Design the wheel that puts one of eight colour filters into a photometer's light beam. Filters are 12.5 mm across and 3 thick. The beam runs parallel to the wheel's axis, 25 mm beside it at the same height.

Take z from the small stepper's mounting face. Its 5 mm shaft has a 0.5 mm flat and ends at z 24; screw heads reach z 10.5, and a foam jacket begins at z 28. Straight below the axis stands a slotted light sensor: slot z 20.5 to 25.5, open from 33 to 40.5 mm off the axis, its light at 35 mm. It must see one home position, with a filter in the beam.

The motor makes 200 steps a turn and gives 0.036 N m while running. The wheel should reach 360°/s in 0.05 s. Stray light spoils the reading. 200 a year.

Eight places at 45° are 25 motor steps each, so the wheel can sit directly on the shaft. It is a disc 74 mm across and 4 thick, turned from aluminium with its hub, then milled for the filters.

Each seat is 12.6 mm wide and 3 deep, over a 10 mm opening, which leaves a 1 mm lip for the filter to be glued against. On the 25 mm radius, 6.5 mm of metal remains between seats.

The disc lies at z 21 to 25, 0.5 mm clear of either side of the sensor's slot, and its rim enters 4 mm. A single 2 mm hole at 35 mm radius marks home, in line with a filter and so a quarter turn from the one in the beam.

The 14 mm hub reaches 8 mm toward the motor and has an M3 set screw hole for the shaft's flat. With filters the wheel weighs about 50 g: 0.05 × 0.037² × 126 = 0.009 N m at most. Black anodising cuts reflections.

The model, in OpenSCAD:

```openscad
// Filter wheel. Its face is z = 0, which lies 25 mm from the motor's mounting face; its hub points to -z, toward the motor, and +y is up.

$fn = 96;

NEMA11 = [28, 32, 23, 22, 5, 2.5];
FILTERS = 8;
FILTER_R = 25;
FILTER_D = 12.5;
WHEEL_R = 37;
WHEEL_T = 4;

eps = 0.01;

module ring_of(count, radius, first = 0) {
    for (k = [0 : count - 1])
        rotate([0, 0, first + 360 * k / count])
            translate([radius, 0, 0])
                children();
}

// Holes from z = 0 down.
module drill(d, depth) {
    translate([0, 0, -depth])
        cylinder(d = d, h = depth + eps);
}

module boss(d, height) {
    translate([0, 0, -height])
        cylinder(d = d, h = height);
}

difference() {
    union() {
        boss(2 * WHEEL_R, WHEEL_T, $fn = 192);
        boss(14, WHEEL_T + 8);
    }
    drill(NEMA11[4], WHEEL_T + 8 + eps);
    ring_of(FILTERS, FILTER_R) {
        drill(FILTER_D + 0.1, WHEEL_T - 1);
        drill(10, WHEEL_T + eps);
    }
    translate([0, 2 - WHEEL_R, 0])
        drill(2, WHEEL_T + eps);
    translate([0, 7 + eps, -WHEEL_T - 4])
        rotate([90, 0, 0])
            cylinder(d = 3, h = 7 + eps);
}
```
